Design the piece that keeps a strut's ball in the robot's central hub, yet lets the strut swing 40° every way.

Measure from the ball's centre, outward positive. The steel ball is 13.9 mm across, and its stud leaves it as a cone of 23° half angle. The hub has a hole tapped M18 × 1 from +0.8 down to −8.7 mm, and a flat spot face 23 mm across at +0.8. A seat of 13.9 mm diameter, its rim at −4 mm, presses the ball outward with 170 N from below. It must be guided.

The strut can pull with another 190 N. The joint moves slowly and often, indoors, without regular greasing. The piece must come off with a spanner for service. Yearly need: 8.

The cap is a bearing and a threaded retainer at once. Free-cutting brass runs well against a steel ball and turns cleanly, so it is turned from bar, with two flats milled.

Inside, a 14 mm bore guides the seat and runs into a spherical lip of 7 mm radius. The lip ends at 63° from the axis. The stud's cone takes 23° of that, which leaves the 40° swing. The mouth is then 12.5 mm wide, against a 13.9 mm ball. The ring that holds the ball has a projected area of about 29 mm², so 360 N gives 12 MPa.

From the lip, a flare at the same 63° opens to the front face, so the cone lies along it at the end of its swing.

The M18 × 1 thread reaches −7 mm, short of the end of the hub's thread. A 2 mm relief under the flange lets it seat flat. The flange is 22 mm across, inside the spot face, with flats 19 mm apart.

The ball's friction, about 0.7 N m, works on the cap to and fro. It could loosen a plain thread in time, and nothing else holds the strut. So the M18 × 1 thread has a nylon patch, clear of the first turn so that the cap starts by hand. The patch still drags if the flange loses its grip, yet a spanner can turn it. A cap that after service screws home by hand gets a new patch.

The model, in build123d:

```python
"""Hub cap."""

import math
from build123d import *

SOCKET_D = 14
SOCKET_LIP = 4.6
FLARE = 63
CHAMFER = 0.4
CAP_D = 22
CAP_FLATS = 19
CAP_SEAT = 0.8
CAP_THREAD = 18  # M18 x 1, locked by a nylon patch
CAP_DEPTH = 7
CAP_RELIEF_D = 16.6
CAP_RELIEF_L = 2


def polar(r, angle, z=0):
    return Vector(r * math.cos(math.radians(angle)), r * math.sin(math.radians(angle)), z)


CAP_LIP = polar(SOCKET_D / 2, 90 - FLARE)
CAP_MOUTH_R = SOCKET_LIP * math.tan(math.radians(FLARE))

with BuildPart() as cap:
    with BuildSketch(Plane.XZ):
        with BuildLine():
            Polyline(CAP_LIP, (CAP_MOUTH_R, SOCKET_LIP), (CAP_D / 2, SOCKET_LIP), (CAP_D / 2, CAP_SEAT), (CAP_RELIEF_D / 2, CAP_SEAT),
                     (CAP_RELIEF_D / 2, CAP_SEAT - CAP_RELIEF_L), (CAP_THREAD / 2, CAP_SEAT - CAP_RELIEF_L), (CAP_THREAD / 2, 0.6 - CAP_DEPTH),
                     (CAP_THREAD / 2 - 0.6, -CAP_DEPTH), (SOCKET_D / 2 + CHAMFER, -CAP_DEPTH), (SOCKET_D / 2, CHAMFER - CAP_DEPTH), (SOCKET_D / 2, 0))
            RadiusArc((SOCKET_D / 2, 0), CAP_LIP, -SOCKET_D / 2)
        make_face()
    revolve(axis=Axis.Z)
    Box(2 * CAP_D, CAP_FLATS, 2 * CAP_D, mode=Mode.INTERSECT)  # spanner flats

result = cap.part
```
